- Job: a rocking carrier under the left side of a floor-cleaning robot. It joins a hub-motor wheel to a swivel castor so that both stay on the floor.
- Datum: the pivot axis for forward and height; the motor's mounting plane for sideways, counted inward.
- Pivot: an 8 mm cross pin in a fixed block, 38 mm wide, centred 26 mm inward. Two polymer bushes, 10 mm outside with 0.8 mm flanges, turn on it.
- Motor: axis 59 mm forward, 12.5 mm down. 48 mm flange, four M6 threads on a 36 mm circle, 16 mm pilot.
- Castor: M10 stem 66 mm behind, 26 mm inward; its seat is 23 mm below the axis.
- Base plate: underside 24 mm above the axis. The carrier rocks 8° each way and stops against it.
- Loads at the tyre, 33 mm outboard: 350 N up; or 200 N up with 160 N sideways at the floor, 95 mm below the axis.
- Wet floors, indoors. 2,000 a year.

Two bearing seats, a castor seat and a motor face at right angles suit a bent channel. I laser-cut it from 6 mm S235 and zinc it against the wet.

The cheeks stand 40 mm apart, which leaves 0.4 mm in all beside the block and the bush flanges. Their 10 mm seats are reamed in line after bending.

The outer cheek runs forward to carry the motor. Its plate hangs lower than the channel's web, so a gap must part it from the bend. I arch that gap, R6 and R10, and keep a neck 23 mm deep above it. The sideways case twists the neck with 160 × 103 + 200 × 36 = 23.7 N m. That is about 100 MPa of shear, and some 180 MPa with bending, under the 235 MPa yield.

The cheeks' tops slope at 8° from a crown over the pivot. Their end corners so meet the base plate at the end of the swing, while the crown stays 0.7 mm clear.

The model, in build123d:

```python
"""Left wheel bracket, drawn as the right one and mirrored.

x counts from the robot's middle toward its right, y forward, and z up from the floor.
The pivot axis lies at y -84, z 95, and the motor's mounting plane at x -174.
"""

import functools
import math
from build123d import *

CHASSIS_Z = 119
CLEAR = {3: 3.4, 4: 4.5, 5: 5.5, 6: 6.6, 8: 9, 10: 11}  # clearance holes
AXLE_Y = -25
TYRE_D = 165
HUB_X = 174
AXLE_Z = TYRE_D / 2
AXLE_STEPS = [(16, -4, 0), (48, 0, 7), (20, 7, 13), (17.01, 13, 20), (15.96, 20, 52), (12.01, 52, 58)]  # pilot, flange, seal, 6903, stator and brake, 6901
AXLE_CIRCLE = 36
BOGIE_AT, BOGIE_SWING, BOGIE_X, BOGIE_Y, BOGIE_HORN = (-84, 95), 8, (122, HUB_X), (-168, -64, 0), 6  # y: its rear, its web's front, its front
BOGIE_CROWN, BOGIE_NECK = (18, CHASSIS_Z - 3), (6, 10)  # the half length and height of the cheeks' crown; the radii under the neck, at the web and at the motor's plate
BOGIE_MID = sum(BOGIE_X) / 2
WHEEL_BRACKET_T = 6
REAR_CASTORS, CASTOR_STEM = [(-BOGIE_MID, -150), (BOGIE_MID, -150)], (10, 20)
CASTORS = {"front": (65, 24, 21, CHASSIS_Z), "rear": (50, 18, 16, 72)}  # wheel, its width, trail, height
CUT, KEEP = Mode.SUBTRACT, Mode.INTERSECT


def at_x(x):
    """Sketch plane (y, z); it extrudes toward +x."""
    return Plane.YZ.offset(x)


def at_y(y):
    """Sketch plane (x, z); it extrudes toward -y."""
    return Plane.XZ.offset(-y)


def at_z(z):
    return Plane.XY.offset(z)


def polar(radius, degrees, centre=(0, 0)):
    return (centre[0] + radius * math.cos(math.radians(degrees)), centre[1] + radius * math.sin(math.radians(degrees)))


def ring_of(radius, count, start=0):
    return [polar(radius, start + 360 * k / count) for k in range(count)]


def outline(points):
    """A closed polygon; a third number rounds that corner."""
    if sum(a[0] * b[1] - a[1] * b[0] for a, b in zip(points, points[1:] + points[:1])) < 0:
        points = points[::-1]
    corners = []
    for before, here, after in zip(points[-1:] + points[:-1], points, points[1:] + points[:1]):
        p = Vector(*here[:2])
        if len(here) < 3 or not here[2]:
            corners.append((p, None, p))
            continue
        u, v = (Vector(*before[:2]) - p).normalized(), (Vector(*after[:2]) - p).normalized()
        half = math.acos(u.dot(v)) / 2
        reach = here[2] / math.tan(half)
        corners.append((p + u * reach, p + (u + v).normalized() * (here[2] / math.sin(half) - here[2]), p + v * reach))
    edges = []
    for (a, mid, b), (c, _, _) in zip(corners, corners[1:] + corners[:1]):
        if mid is not None:
            edges.append(Edge.make_three_point_arc(a, mid, b))
        if (c - b).length > 1e-6:
            edges.append(Edge.make_line(b, c))
    return Face(Wire(edges))


def discs(d, places=((0, 0),)):
    return Sketch([Pos(*p[:2]) * Face(Wire.make_circle(d / 2)) for p in places])


def bend_radius(t):
    return t if t < 3 else 1.25 * t


def folded(points, t):
    """Section of a sheet that is bent square. The points run along one face; the metal lies to their left."""
    ways = [(Vector(*b) - Vector(*a)).normalized() for a, b in zip(points, points[1:])]
    near, far, r = [], [], bend_radius(t)
    for p, u, v in zip(points, ways[:1] + ways, ways + ways[-1:]):
        turn = round(u.cross(v).Z)
        way = u + v if turn else u
        near.append((*p, {1: r + t, -1: r, 0: 0}[turn]))
        far.append((p[0] - way.Y * t, p[1] + way.X * t, {1: r, -1: r + t, 0: 0}[turn]))
    return outline(near + far[::-1])


AXLE_HOLES = ring_of(AXLE_CIRCLE / 2, 4, 45)


def horn_top(y):
    """The height of a cheek's corner at y, which meets the chassis at the end of the bogie's swing."""
    (pivot_y, pivot_z), swing = BOGIE_AT, math.radians(BOGIE_SWING)
    rise = (abs(y - pivot_y) - BOGIE_HORN) * math.sin(swing)
    return pivot_z + BOGIE_HORN + (CHASSIS_Z - pivot_z - BOGIE_HORN - rise) / math.cos(swing)


@functools.cache
def make_wheel_bracket():
    """The right bogie: a channel on the castor, whose outer cheek runs on to the hub motor in an arched neck. The cheeks rise from their horns to a crown over the pivot."""
    (x0, x1), (rear, web, front), t, floor = BOGIE_X, BOGIE_Y, WHEEL_BRACKET_T, CASTORS["rear"][3]
    (half, crown), (at_web, at_plate), pivot = BOGIE_CROWN, BOGIE_NECK, BOGIE_AT[0]
    low, straight, top = AXLE_Z - 25, floor + t + bend_radius(t), horn_top(front)
    neck, plate, foot = straight + at_web, web + at_web + at_plate, half + (crown - top) / math.tan(math.radians(BOGIE_SWING))
    with BuildPart() as bracket:
        extrude(at_y(web) * folded([(x0, CHASSIS_Z), (x0, floor), (x1, floor), (x1, CHASSIS_Z)], t), web - rear)
        extrude(at_x(x0) * outline([(web - 1, straight), (web, straight), (web + 6, neck, 4), (web + 6, crown, 4), (web - 1, crown)]), t)
        extrude(at_x(x1) * outline([(web - 1, straight), (web, straight), (web, neck, at_web), (plate, neck, at_plate), (plate, low, 6), (front, low, 12), (front, CHASSIS_Z), (web - 1, CHASSIS_Z)]), -t)
        extrude(at_x(0) * outline([(rear, 0), (front, 0), (front, top, BOGIE_HORN), (pivot + foot, top), (pivot + half, crown), (pivot - half, crown), (pivot - foot, top), (rear, top, BOGIE_HORN)]), 200, mode=KEEP)
        extrude(at_x(x1) * Pos(AXLE_Y, AXLE_Z) * (discs(CLEAR[6], AXLE_HOLES) + discs(AXLE_STEPS[0][0] + 0.25)), -t, mode=CUT)
        extrude(at_x(0) * discs(10, [BOGIE_AT]), 200, mode=CUT)
        extrude(at_z(floor) * discs(CLEAR[CASTOR_STEM[0]], REAR_CASTORS[1:]), t, mode=CUT)
    return bracket.part


@functools.cache
def make_left_wheel_bracket():
    with BuildPart() as bracket:
        add(make_wheel_bracket())
        mirror(about=Plane.YZ, mode=Mode.REPLACE)
    return bracket.part


result = make_left_wheel_bracket()
```
